Where a robot's chain case meets its track, this part holds the sprocket shaft's locating bearing and keeps the case's oil in. Measure from the case's outer face towards the sprocket. The case has a 62 mm bore through its 10 mm wall, with an O-ring round it at the face. A plate with a 72 mm bore lies from 30 to 45 mm; four M8 screws on a 90 mm circle pass from the case into its threads. The 6206 bearing (30 × 62 × 16) sits from 26 to 42 mm, and a 38 × 52 × 7 lip seal from 17 to 24 mm. A hub flange, 112 mm across, turns beyond 52 mm. The bearing takes up to 9 kN radially in short peaks, and 1 kN endwise either way when the robot skids round. It runs at -20 to 60 °C; 50 a year.

Case, plate and bearing must share one axis, so the housing is turned from 6061, with bearing seat and plate pilot cut in one set-up. A 108 mm flange, 30 mm thick, fills the gap between case and plate and passes the four screws. Pilots of 61.95 and 71.95 mm centre it in the two bores.

The press fit can't locate the bearing endwise. The seat is 61.97 mm, 0.03 mm under the bearing, and at 60 °C aluminium outgrows steel by 62 × 0.000011 × 40 = 0.027 mm. So the outer ring stands between a shoulder at 26 mm and a circlip in a 65 mm groove at 42 mm, which hold it both ways.

Beyond the groove 4.5 mm of metal backs the circlip. The housing ends at 48.7 mm, 3.3 mm short of the turning hub. The lip seal is pressed in from the oil side, against a 46 mm shoulder. Anodising protects the outside.

The part in build123d (millimetres):

```python
"""Inner bearing housing."""

from math import cos, radians, sin
from build123d import *

CLEAR = {3: 3.4, 4: 4.5, 5: 5.5, 6: 6.6, 8: 9, 10: 11, 16: 18}
TRACK_X = 295
BEAM_W = 60
BEAM_IN = TRACK_X - BEAM_W / 2
FORK_T = 15
FORK_BORE = 72
HOUSING_PCD = 90
BEARING_SEAT = 61.97
CLIP_GROOVE_D, CLIP_GROOVE_W, CLIP_MARGIN = 65, 2.15, 4.5  # DIN 472 62 x 2: the groove, and the land beyond it
HUB_IN = 262
CASE_FACE, CASE_BORE = 220, 62  # the case's outer face, measured like TRACK_X and HUB_IN from the robot's middle, and its bore; the part's z = 0 lies on that face
UP = (0, 0, 1)
ON = (Align.CENTER, Align.CENTER, Align.MIN)
UNDER = (Align.CENTER, Align.CENTER, Align.MAX)


def spot(x, y, z, way=UP, side=None):
    """A place whose z points along way."""
    return Location(Plane((x, y, z), x_dir=side, z_dir=way))


def polar(r, angle):
    return r * cos(radians(angle)), r * sin(radians(angle))


def ring_of(pcd, count, start=0):
    return [polar(pcd / 2, start + 360 * k / count) for k in range(count)]


def on_face(points, z, way=UP):
    return [spot(x, y, z, way) for x, y in points]


def drill(places, d, depth):
    with Locations(*places):
        Cylinder(d / 2, depth, align=UNDER, mode=Mode.SUBTRACT)


def outline(points):
    """A sketch through (x, y), or (x, y, radius) where the corner is rounded."""
    if sum(a[0] * b[1] - b[0] * a[1] for a, b in zip(points, [*points[1:], points[0]])) < 0:
        points = points[::-1]
    with BuildSketch(mode=Mode.PRIVATE) as shape:
        Polygon(*[p[:2] for p in points], align=None)
        for x, y, r in (p for p in points if len(p) == 3):
            fillet(shape.vertices().sort_by_distance((x, y, 0))[0], r)
    return shape.sketch


def turned(points, mode=Mode.ADD):
    """Revolves a profile of (diameter, z) or (diameter, z, radius) about z."""
    revolve(Plane.XZ * outline([(p[0] / 2, *p[1:]) for p in points]), Axis.Z, mode=mode)


def rod(d, z0, z1, at=(0, 0), mode=Mode.ADD):
    with Locations((*at, z0)):
        Cylinder(d / 2, z1 - z0, align=ON, mode=mode)


t, groove = BEAM_IN - FORK_T - CASE_FACE, HUB_IN - CASE_FACE
end = groove + CLIP_GROOVE_W + CLIP_MARGIN
with BuildPart() as housing:
    turned([(53, -5), (CASE_BORE - 1, -5), (CASE_BORE - 0.05, -4.5), (CASE_BORE - 0.05, 0), (108, 0), (108, t), (FORK_BORE - 0.05, t), (FORK_BORE - 0.05, end - 0.5), (71, end), (63, end), (BEARING_SEAT, end - 1),
            (BEARING_SEAT, t - 4), (53, t - 4), (52, t - 4.5), (46, t - 4.5), (46, t - 6), (52, t - 6), (52, -4)])
    rod(CLIP_GROOVE_D, groove, groove + CLIP_GROOVE_W, mode=Mode.SUBTRACT)
    drill(on_face(ring_of(HOUSING_PCD, 4), t), CLEAR[8], t)

result = housing.part
```
